Each of a drone's four rotor pods is a nylon tube, 68 mm across, with an opening on top. Through it we reach the clamp screws and plugs. Please design its cover, which must also let cooling air in.

Datum: the front propeller's plane and the pod's axis. The pod's rebate runs from 31.7 to 146.3 mm and 28.5° to each side of the top, 1.2 mm deep. Inside it the clear opening runs from 41 to 137 mm and 24° to each side. Pilot holes for 2.2 mm tapping screws lie on the top line at 37 and 141 mm.

Speed controllers and a power board sit beneath, between 55 and 103 mm. A pod turns roughly 90 W into heat in hover, while the front propeller blows along its outside at about 15 m/s. The cover should lie flush. That makes 96 a year, across all pods.

Flush in a curved rebate, the cover is a piece of the pod's own skin: 1.2 mm thick, 34 mm outer radius, 114 mm long and 28° to each side. That leaves 0.3 mm at the ends for the print's scatter. PA12, printed, matches the pod and needs no forming tool for the curve.

The air should enter ahead of and over the electronics, so the vents lie from 43 to 87 mm. The clear opening is about 27 mm wide there. Four slots of 4.6 mm at 6.4 mm pitch take up 23.8 mm of it, so none ends over the ledge. Each is 44 mm long; together they open about 790 mm². They run along the pod, with the flow, and leave 1.8 mm bars between them. Whether that area cools the pod enough is still to be tested.

Two 2.4 mm holes on the top line take the screws, so the cover comes off quickly.

The part in build123d (millimetres):

```python
"""Pod hatch."""

import math
from build123d import *

AXIS_Z = 330
WALL = 1.2
POD_R = 34
POD_HATCH_Y, POD_HATCH_ANGLE, POD_HATCH_SCREW_IN = (32, 146), 28, 5  # over the clamp and the plugs
POD_VENT, POD_VENT_PITCH, POD_VENT_Y = (44, 4.6), 6.4, 65  # four slots in that hatch take in the tractor's wash
Y = Vector(0, 1, 0)
Z = Vector(0, 0, 1)
STAND = (Align.CENTER, Align.CENTER, Align.MIN)
CUT = Mode.SUBTRACT


def sin(degrees):
    return math.sin(math.radians(degrees))


def cos(degrees):
    return math.cos(math.radians(degrees))


def aim(point, way, across=None):
    """A place at the point whose z runs along way."""
    return Plane(Vector(point), x_dir=across, z_dir=way).location


def spot(place, *point):
    """A point of a placed piece, in the frame that the place lies in."""
    return (place * Location(point)).position


def boss(point, way, d, length, mode=Mode.ADD):
    with Locations(aim(point, way)):
        Cylinder(d / 2, length, align=STAND, mode=mode)


def hole(point, way, d, depth):
    boss(point, way, d, depth, CUT)


def outline(plane, points):
    with BuildSketch(plane) as shape:
        with BuildLine():
            Polyline(*points, close=True)
        make_face()
    return shape.sketch


def radial(angle):
    return Vector(sin(angle), 0, cos(angle))


def meridian(angle=180, z=AXIS_Z):
    """x outward at that angle from the top, y aft."""
    return Plane((0, 0, z), x_dir=radial(angle), z_dir=radial(angle).cross(Y))


def sector(rs, ys, half_angle, mode=Mode.ADD, z=AXIS_Z):
    corners = [(rs[0], ys[0]), (rs[1], ys[0]), (rs[1], ys[1]), (rs[0], ys[1])]
    revolve(outline(meridian(-half_angle, z), corners), Axis((0, 0, z), Y), 2 * half_angle, mode=mode)


def pod_hatch_screws():
    return [Location((0, y, POD_R)) for y in (POD_HATCH_Y[0] + POD_HATCH_SCREW_IN, POD_HATCH_Y[1] - POD_HATCH_SCREW_IN)]


with BuildPart() as hatch:
    sector((POD_R - WALL, POD_R), POD_HATCH_Y, POD_HATCH_ANGLE, z=0)
    with BuildSketch(Plane((0, POD_VENT_Y, 0))):
        with GridLocations(POD_VENT_PITCH, 0, 4, 1):
            SlotOverall(*POD_VENT, 90)
    extrude(amount=POD_R, mode=CUT)
    for screw in pod_hatch_screws():
        hole(spot(screw, 0, 0, 1), -Z, 2.4, 4)

result = hatch.part
```
